Side wall for a swinging box on a kinetic sculpture; the same piece should fit left and right.

Measure height from the box's bottom edge and depth from its middle. The end plates stand 126 mm apart, with M5 screws into this wall at heights 19 and 113 mm. The 10 mm floor lies inside, flush with the bottom, and has M4 threads in its edge at height 5 mm, 36 mm either side of the middle. A 2 mm sheet lid wraps over the outside. Its underside is at 130 mm, its inner corner radius is 8 mm, and its M4 screws are at height 108 mm, also at ±36 mm.

On the right a mast fitting of about 12 N hangs outside on two M6 screws, 17.8 mm forward at height 66.5 mm and 19.1 mm forward at 86.5 mm. Indoors; two needed.

This wall is mostly a carrier for threads in its ends and its face, and that sets its thickness. At 12 mm, an M5 thread in the end faces keeps 3.5 mm of metal on each side, and the mast fitting's M6 screws get up to 12 mm of thread. Neither needs nuts inside a crowded box.

The blank is a plain rectangle, 126 mm deep and 122 mm high. The top stops at 122 mm because the lid's corner radius begins there. A higher wall would need a rounded edge.

Four blind M5 threads enter the ends. Two 4.5 mm holes pass the floor screws, and two M4 threads take the lid. The mast's M6 threads go right through, so the same piece serves on the left, where they stay empty. Laser-cut 6061-T6 plate, drilled and tapped, then anodised, is enough for these loads.

The part in OpenSCAD (millimetres):

```openscad
// Box side. The bottom edge lies at z = -55, so height in the brief is z + 55; y = 0 is the middle of the depth, and forward is -y.

$fn = 96;
eps = 1;

SIDES = [-1, 1];

// [thread, size]
PITCH = [[3, 0.5], [4, 0.7], [5, 0.8], [6, 1], [8, 1.25], [10, 1.5], [12, 1.75], [16, 2]];
CLEAR = [[3, 3.4], [4, 4.5], [5, 5.5], [6, 6.6], [8, 9], [10, 11]];
THREAD_DEPTH = [[3, 8], [4, 11], [5, 14], [6, 17], [8, 22], [10, 25]];

BOX_BACK = -1120;
BOX_FRONT = -1260;
BOX_BOTTOM = -55;
BOX_TOP = 77;
BOX_FRONT_T = 8;
BOX_BACK_T = 6;
BOX_SIDE_T = 12;
BOX_FLOOR_T = 10;
LID_T = 2;
LID_R = 8;
BOX_INSIDE = [BOX_FRONT + BOX_FRONT_T, BOX_BACK - BOX_BACK_T];
BOX_Y = (BOX_INSIDE[0] + BOX_INSIDE[1]) / 2;
BOX_L = BOX_INSIDE[1] - BOX_INSIDE[0];
BOX_CORNER_Z = [-36, 58];
BOX_SCREWS = [-36, 36];
LID_SCREW_Z = 53;
MAST_Y = -1228;
MAST_LEAN = 4;
MAST_SCREWS = [[22, 10], [22, 30]];

t = BOX_SIDE_T;

// A point in the leaning mast's frame, as [y, z] on the box side.
function on_mast(p) = [
    MAST_Y - BOX_Y + p[0] * cos(MAST_LEAN) - p[1] * sin(MAST_LEAN),
    p[0] * sin(MAST_LEAN) + p[1] * cos(MAST_LEAN)
];

// A hole through the side's thickness, at y and z.
module through_hole(y, z, d) {
    translate([-t / 2 - eps, y, z])
        rotate([0, 90, 0])
            cylinder(h = t + 2 * eps, d = d);
}

// A blind thread, up from z = 0. It ends in two pitches of core hole and the drill's point.
module tapped(m) {
    depth = lookup(m, THREAD_DEPTH);
    core = m - lookup(m, PITCH);
    run_on = 2 * lookup(m, PITCH);
    tip = depth + run_on + 0.3 * core;
    rotate_extrude()
        polygon([
            [0, -eps], [m / 2, -eps], [m / 2, depth],
            [core / 2, depth], [core / 2, depth + run_on], [0, tip]
        ]);
}

difference() {
    translate([-t / 2, -BOX_L / 2, BOX_BOTTOM])
        cube([t, BOX_L, BOX_TOP - LID_T - LID_R - BOX_BOTTOM]);

    for (s = SIDES, z = BOX_CORNER_Z)
        translate([0, s * BOX_L / 2, z])
            rotate([s * 90, 0, 0])
                tapped(5);

    for (y = BOX_SCREWS) {
        through_hole(y, BOX_BOTTOM + BOX_FLOOR_T / 2, lookup(4, CLEAR));
        through_hole(y, LID_SCREW_Z, 4);
    }

    for (p = MAST_SCREWS)
        through_hole(on_mast(p)[0], on_mast(p)[1], 6);
}
```
